A pinion for the third gear stage of a small servo. It runs free on a fixed hardened pin, 1.5 m6, and carries the wheel that drives it. Heights are in mm from its foot, which turns on a plastic post.
- Driving wheel: brass, with a 3.5 bore between 0.5 and 1.6. It must sit firmly and squarely.
- Driven wheel: brass, 49 teeth, module 0.3, shift -0.35, 9.15 away, from 2.3 to 4.2.
- The housing stops it at 4.35. It needs 0.15 of end play.
- Torque 97 mN m at stall, 825 rpm, greased.
- Bores this small cannot be ground in our shop.
- 500,000 a year.

Twelve teeth complete the 61 that the centre distance holds at module 0.3. They carry 2 x 0.097 / 0.0036 = 54 N before friction takes its share, over 300 MPa at the roots, which is as much as half-hard brass bears. Each tooth also works four times as often as one on the wheel. So the pinion is 16MnCr5, turned, hobbed and case-hardened. A profile shift of 0.35 avoids undercut, which for twelve teeth takes 0.30, and leaves 0.76 mm of steel between root and bore.

The hob runs through the full 4.2 mm. The lower 1.6 mm is turned down to 3.58, so what remains of the teeth forms a serrated spigot. It presses 0.08 mm tight into the wheel and bites, and the full teeth above make the shoulder.

The bore is reamed to 1.53 before hardening, since it cannot be ground afterwards. The foot is a plain 3.0 mm ring with a lead-in up to the spigot.

The model, in FreeCAD:

```python
"""Second pinion."""

import math
import FreeCAD as App
import Part
from FreeCAD import Vector

LEAD_IN = 0.3
PIN_D = 1.5
END_POST_H = 4.3
PRESSURE_ANGLE, BACKLASH = 20, 0.02
SMALL_PINION = (0.3, 12, 0.35)
BREAK = 0.15
SMALL_SEAT_D = 3.5
GRIP = 0.08
HUB_D = 3.0
CLUSTER_BORE = PIN_D + 0.03  # reamed; it runs in grease
DRUM_TOP = 5.9
DISH_Z = 6.6
DISH_T = 1.9
SECOND_TOP = DISH_Z + DISH_T


def polar(radius, angle):
    return Vector(radius * math.cos(angle), radius * math.sin(angle), 0)


def tip_d(gear):
    module, teeth, shift = gear
    return module * (teeth + 2 + 2 * shift)


def root_d(gear):
    module, teeth, shift = gear
    return module * (teeth - 2.5 + 2 * shift)


def root_curve(start, middle, end):
    """The root's fillet: a cubic spline through three points, its ends steered into the flanks."""
    span = (middle - start).Length
    reach = 1.4 * span / 3
    first = start + Vector(-1, 0.15, 0) * reach
    last = end - Vector(1, 0.15, 0) * reach
    centre = (middle * 4 - first - last) * 0.5
    curve = Part.BSplineCurve()
    curve.buildFromPolesMultsKnots([start, first, centre, last, end], [4, 1, 4], [0, span, 2 * span], False, 3)
    return curve.toShape()


def tooth_gaps(gear):
    """What the hob takes from a blank: a ring with the gaps between involute teeth, the first tooth on +x."""
    module, teeth, shift = gear
    alpha, pitch = math.radians(PRESSURE_ANGLE), 2 * math.pi / teeth
    base, root, rim = module * teeth / 2 * math.cos(alpha), root_d(gear) / 2, tip_d(gear) / 2 + 0.02
    involute = lambda a: math.tan(a) - a
    half_gap = lambda r: (math.pi / 2 - 2 * shift * math.tan(alpha) + BACKLASH / module) / teeth - involute(alpha) + involute(math.acos(min(base / r, 1)))
    foot = root + 0.35 * module  # where the flank runs into the root's fillet
    radii = [foot + (rim - foot) * f for f in (0, 0.15, 0.35, 0.65, 1)]
    flanks = []
    for side in (-1, 1):
        flank = Part.BSplineCurve()
        flank.interpolate([polar(r, side * half_gap(r)) for r in radii])
        flanks.append(flank.toShape())
    gap = [
        Part.makeLine(polar(rim, half_gap(rim) - pitch), polar(rim, -half_gap(rim))),
        flanks[0],
        root_curve(polar(foot, -half_gap(foot)), Vector(root, 0, 0), polar(foot, half_gap(foot))),
        flanks[1],
    ]
    edges = [edge.rotated(Vector(0, 0, 0), Vector(0, 0, 1), (k + 0.5) * 360 / teeth) for k in range(teeth) for edge in gap]
    disc = Part.Face(Part.Wire([Part.makeCircle(rim + 1)]))
    return disc.cut(Part.Face(Part.Wire(edges))).Faces[0]


def half_section(points):
    """The half section of a round piece, from (diameter, z) corners."""
    corners = [Vector(d / 2, 0, z) for d, z in points]
    return Part.Face(Part.makePolygon(corners + corners[:1]))


spigot = DRUM_TOP - END_POST_H
length = SECOND_TOP - END_POST_H

seat, tip = SMALL_SEAT_D + GRIP, tip_d(SMALL_PINION)
section = half_section([
    (CLUSTER_BORE, BREAK), (CLUSTER_BORE + 2 * BREAK, 0), (HUB_D, 0), (seat, LEAD_IN), (seat, spigot), (tip, spigot), (tip, length - BREAK), (tip - 2 * BREAK, length), (CLUSTER_BORE, length)])
# start the revolve in a gap, so that its seam splits no tooth
section.rotate(Vector(0, 0, 0), Vector(0, 0, 1), 180 / SMALL_PINION[1])
pinion = section.revolve(Vector(0, 0, 0), Vector(0, 0, 1), 360)
pinion = pinion.cut(tooth_gaps(SMALL_PINION).extrude(Vector(0, 0, length)))

result = pinion
Part.show(result)
```
